We need the upright barrel of a welding robot's turning base, 150 a year. It joins two flat steel rings, 412 outside and 350 bore, whose faces stand 371 mm apart. Take the lower face as zero and the front as 270°.

Inside, M10 screws with 16 mm heads stand on a 368 circle. Outside, a sheet cover of 457 bore is held off by spacers with M5 studs, 6 long, at height 183 and at 2°, 47°, 182° and 227°. The motor in the middle must come out to the front between two hands. It is 130 square and, once lifted clear, fills heights 58 to 334. Its leads leave at 90°, height 303, through a grommet made for a 25 mm hole.

With both arm drives at peak, the barrel sees a bending moment of 3.3 kN m. It stays dry behind the cover.

A rolled sheet suits a plain barrel at this number: the small holes are laser-cut flat, then the blank is rolled and its seam welded. The motor's window is cut only after that. It leaves 71 of the sheet's 371 mm, so a blank with the window already in it would kink there in the rolls and stay flat beside it, against the screw heads. S235 welds readily to the rings.

I make it 400 outside and 6 thick. The bore of 388 clears the screw heads by 2 mm, and the rings stand out 6 mm for an outside fillet weld. Six millimetres also takes the M5 studs directly.

The motor's window spans 76°, 239 mm across at the bore, and runs from height 43 to 343. That leaves room for hands beside the motor and 9 mm above it. Its corners are rounded to 15, since they are where a crack would start. At the windowed section W is about 374 cm³, so 3.3 kN m gives 9 MPa.

The seam lies at 70°, clear of the window and every hole.

The part in CadQuery (millimetres):

```python
"""Drum column. Its lower end, the brief's zero, lies at z = 202."""

import math
import cadquery as cq

DECK_Z = 170
DECK_T = 19
DRUM_TOP, COLUMN_D, COLUMN_T, PLATE_T = 600, 400, 6, 14
COLUMN_TOP = DRUM_TOP - PLATE_T
RING_T = 13
SEAM_GAP = 0.5
# rolled shells: low, high, start, arc, from the angle start on
COLUMN = (DECK_Z + DECK_T + RING_T, COLUMN_TOP - RING_T, 70, 360)
SERVICE_WINDOW, WINDOW_R = (245, 545, 233, 76), 15  # behind the front cover: the waist motor comes out here between two hands
COVER_MIDDLE, COVER_MIDDLE_Z = [half + a for half in (0, 180) for a in (182, 227)], 385
DRUM_WAY_D, DRUM_WAY_Z = 25, 505  # the waist motor's leads


def sector(low, high, start, arc, gap=0, more=0):
    """Part of a tube. gap: how much shorter it is along the arc; more: how much thicker on each side."""
    short = math.degrees(2 * gap / (COLUMN_D - COLUMN_T))
    return (
        cq.Workplane("XZ")
        .moveTo((COLUMN_D - COLUMN_T) / 2, (low + high) / 2)
        .rect(COLUMN_T + 2 * more, high - low)
        .revolve(arc - short, (0, 0, 0), (0, 1, 0))
        .rotate((0, 0, 0), (0, 0, 1), start + short / 2)
    )


def radial_hole(d, angle, z):
    """A cutter through the column's wall, square to it at the given angle."""
    return (
        cq.Workplane("YZ", origin=(COLUMN_D / 2 - COLUMN_T - 2, 0, z))
        .circle(d / 2)
        .extrude(COLUMN_T + 3)
        .rotate((0, 0, 0), (0, 0, 1), angle)
    )


window = sector(*SERVICE_WINDOW, more=1).edges("%LINE and (not |Z)").fillet(WINDOW_R)
column = sector(*COLUMN, gap=SEAM_GAP).cut(window)

for angle in COVER_MIDDLE:
    column = column.cut(radial_hole(5, angle, COVER_MIDDLE_Z))
column = column.cut(radial_hole(DRUM_WAY_D, 90, DRUM_WAY_Z))

result = column
```
